Rear hub shell for a fixed-gear bicycle; 20,000 a year. Distances run from the wheel's centre plane.

- Bearings: two, 10 x 26 x 8 mm, outer faces at 49 mm each side. Their outer rings turn with the shell. The axle between them is 13 mm thick.
- Cog: thread 1.37 inch x 24 tpi right-handed, bearing on the shell at 35 mm and ending at 43.5. Its lockring, 5 mm thick, follows on a 1.29 inch x 24 tpi left-handed thread.
- Chain: its inner side runs at 37.7 mm, between radii of 28 and 37.
- Spokes: 32, of 2 mm wire with bent heads, about 280 mm long, to seats evenly spaced in the centre plane at a radius of 288 mm.

Each spoke pulls 1,000 N. The cog brings 59 Nm either way. The rider adds 1,000 N. Keep it light.

The shell is forged in 6061-T6, then turned in two chuckings.

Flanges sit evenly at 31 mm, so all spokes are alike and pull the rim equally. The holes lie on a 62 mm circle, and each spoke crosses three others to leave nearly along the tangent. The 59 Nm then changes each spoke's pull by only about 60 N. Holes are 2.6 mm, countersunk so the elbows bed in. Each flange is 3 mm thick at the holes and thickens to its root; six windows save weight.

On the drive side the flange's root is the cog's shoulder. Both threads start with a relief groove. The cog's thread stops 0.7 mm short of its outer face, so the lockring meets the cog and not the shell.

Turning rings would creep in a loose seat, and spoke pull stretches the aluminium. The seats are therefore bored to 25.972 to 25.983 mm, a press fit. A 14 mm bore clears the axle.

CAD program (FreeCAD, mm):

```python
"""Rear hub."""

import math

import FreeCAD as App
import Part
from FreeCAD import Vector

REAR_SPACING = 120
TPI24 = 25.4 / 24
BRACKET_THREAD = (34.8, TPI24)
LOCKRING_THREAD = (32.8, TPI24)
CHAINLINE = 42
TOOTH_WIDTH = 3
HUB_BEARING = (10, 26, 8, 15.1)
LOCKNUT = (17, 5, 14.5, 11)
HUB_PRESS = 0.025
FLANGE_D, FLANGE_AT, FLANGE, BARREL, HUB_BOSS, HUB_BORE = 70, 31, 3, 20, 32, 14
FLANGE_ROOT, FLANGE_LAND, FLANGE_BEVEL = (19.5, 35), 28.5, 1.1  # the flange thickens to its root, and its rim falls with the spokes
WINDOWS, WINDOW_RADII, WINDOW_WEB, WINDOW_CORNER = 6, (20, 27), 5, 3
COG_SHOULDER = FLANGE_ROOT[1]
COG_OVERHANG = 0.7
RELIEF = (1.6, 0.8)
SPOKES = 32
CROSS = 3
SPOKE_CIRCLE = 62
SPOKE_HOLE = 2.6
SPOKE_SINK = 3.8
SINK_LEAN = 8


def turn(axis, angle):
    return App.Placement(Vector(0, 0, 0), App.Rotation(axis, angle))


def shift(x, y, z):
    return App.Placement(Vector(x, y, z), App.Rotation())


def spoke_hole(k):
    """The middle of spoke k's hole in its flange, with z toward the elbow. Odd pairs trail, heads alternate."""
    side, lead = (-1) ** k, (-1) ** (k // 2)
    return (
        turn(Vector(0, 0, 1), (k + 0.5 + 2 * lead * CROSS) * 360 / SPOKES)
        * shift(SPOKE_CIRCLE / 2, 0, side * FLANGE_AT)
        * turn(Vector(1, 0, 0), 90 - 90 * side * lead)
    )


def hub_end(spacing):
    return spacing / 2 - LOCKNUT[3]


FLANGE_FACE, COG_END = FLANGE_AT + FLANGE / 2, CHAINLINE + TOOTH_WIDTH / 2
HUB_WAIST = [(BARREL / 2, 14), (HUB_BOSS / 2, FLANGE_FACE - FLANGE), (FLANGE_D / 2, FLANGE_FACE - FLANGE)]
HUB_FLANGE = [(FLANGE_D / 2, FLANGE_FACE - FLANGE_BEVEL), (SPOKE_CIRCLE / 2, FLANGE_FACE), (FLANGE_LAND, FLANGE_FACE), FLANGE_ROOT]
COG_THREADED = COG_SHOULDER + RELIEF[0], COG_END - COG_OVERHANG


def hub_inside(end):
    seat, floor = (HUB_BEARING[1] - HUB_PRESS) / 2, end - HUB_BEARING[2]
    return [(seat, end), (seat, floor), (seat - 2, floor), (seat - 2, floor - 1), (HUB_BORE / 2, floor - 1)]


def plain_hub_side(end):
    return [(HUB_BOSS / 2 + 0.5, FLANGE_ROOT[1]), (HUB_BOSS / 2, end)]


def cog_hub_side(end):
    """From the flange's root, which is the cog's shoulder: cog thread and lockring thread, each with its relief."""
    big, small, (wide, deep), (start, step) = BRACKET_THREAD[0] / 2, LOCKRING_THREAD[0] / 2, RELIEF, COG_THREADED
    return [(big - deep, COG_SHOULDER), (big - deep, start), (big, start), (big, step), (small - deep, step), (small - deep, step + wide), (small, step + wide), (small, end)]


def hub_window(height):
    """One window between two webs, through both flanges."""
    inner, outer = WINDOW_RADII
    (xi, yi), (xo, yo) = [
        (r * math.cos(a), r * math.sin(a))
        for r, a in ((r, math.pi / WINDOWS - math.asin(WINDOW_WEB / 2 / r)) for r in WINDOW_RADII)
    ]
    a, b = Vector(xi, -yi, -height), Vector(xo, -yo, -height)
    c, d = Vector(xo, yo, -height), Vector(xi, yi, -height)
    outline = [
        Part.LineSegment(a, b),
        Part.Arc(b, Vector(outer, 0, -height), c),
        Part.LineSegment(c, d),
        Part.Arc(d, Vector(inner, 0, -height), a),
    ]
    prism = Part.Face(Part.Wire([g.toShape() for g in outline])).extrude(Vector(0, 0, 2 * height))
    upright = [e for e in prism.Edges if abs(e.tangentAt(e.FirstParameter).z) > 0.9]
    return prism.makeFillet(WINDOW_CORNER, upright)


def elbow_seat(k):
    """The countersink under spoke k's elbow, with z into the flange; on the inner face it leans, to be cut past the other flange."""
    return spoke_hole(k) * shift(0, 0, FLANGE / 2) * turn(Vector(0, 1, 0), 180 + SINK_LEAN * (k // 2 % 2))


def copies(shape, places):
    return [shape.transformed(place.toMatrix()) for place in places]


def corner_arc(before, corner, after, radius):
    """The arc that rounds a corner between its two neighbours."""
    u, v = (before - corner).normalize(), (after - corner).normalize()
    half = u.getAngle(v) / 2
    reach = radius / math.tan(half)
    middle = corner + (u + v).normalize() * (radius / math.sin(half) - radius)
    return Part.Arc(corner + u * reach, middle, corner + v * reach)


def rounded_face(corners, radii):
    """The face inside the corners, rounded where radii has a radius for (r, |z|)."""
    edges, last = [], corners[0]
    for before, corner, after in zip(corners, corners[1:], corners[2:] + corners[:1]):
        radius = radii.get((corner.x, abs(corner.z)))
        if radius:
            arc = corner_arc(before, corner, after, radius)
            edges += [Part.LineSegment(last, arc.StartPoint).toShape(), arc.toShape()]
            last = arc.EndPoint
        else:
            edges.append(Part.LineSegment(last, corner).toShape())
            last = corner
    edges.append(Part.LineSegment(last, corners[0]).toShape())
    return Part.Face(Part.Wire(edges))


end = hub_end(REAR_SPACING)

left = HUB_WAIST + HUB_FLANGE + plain_hub_side(end) + hub_inside(end)
right = HUB_WAIST + HUB_FLANGE + cog_hub_side(end) + hub_inside(end)
points = [(r, -z) for r, z in left[::-1]] + right

profile = rounded_face([Vector(r, 0, z) for r, z in points], {HUB_WAIST[0]: 20, HUB_WAIST[1]: 2})

window = hub_window(end)
hole = Part.makeCylinder(SPOKE_HOLE / 2, 2 * FLANGE, Vector(0, 0, -FLANGE))
sink = Part.makeCone(SPOKE_SINK / 2 + 0.5, 0, SPOKE_SINK / 2 + 0.5, Vector(0, 0, -0.5))

result = profile.revolve(Vector(0, 0, 0), Vector(0, 0, 1), 360)
result = result.cut(copies(window, [turn(Vector(0, 0, 1), k * 360 / WINDOWS) for k in range(WINDOWS)]))
result = result.cut(copies(hole, [spoke_hole(k) for k in range(SPOKES)]))
result = result.cut(copies(sink, [elbow_seat(k) for k in range(SPOKES)]))
Part.show(result)
```
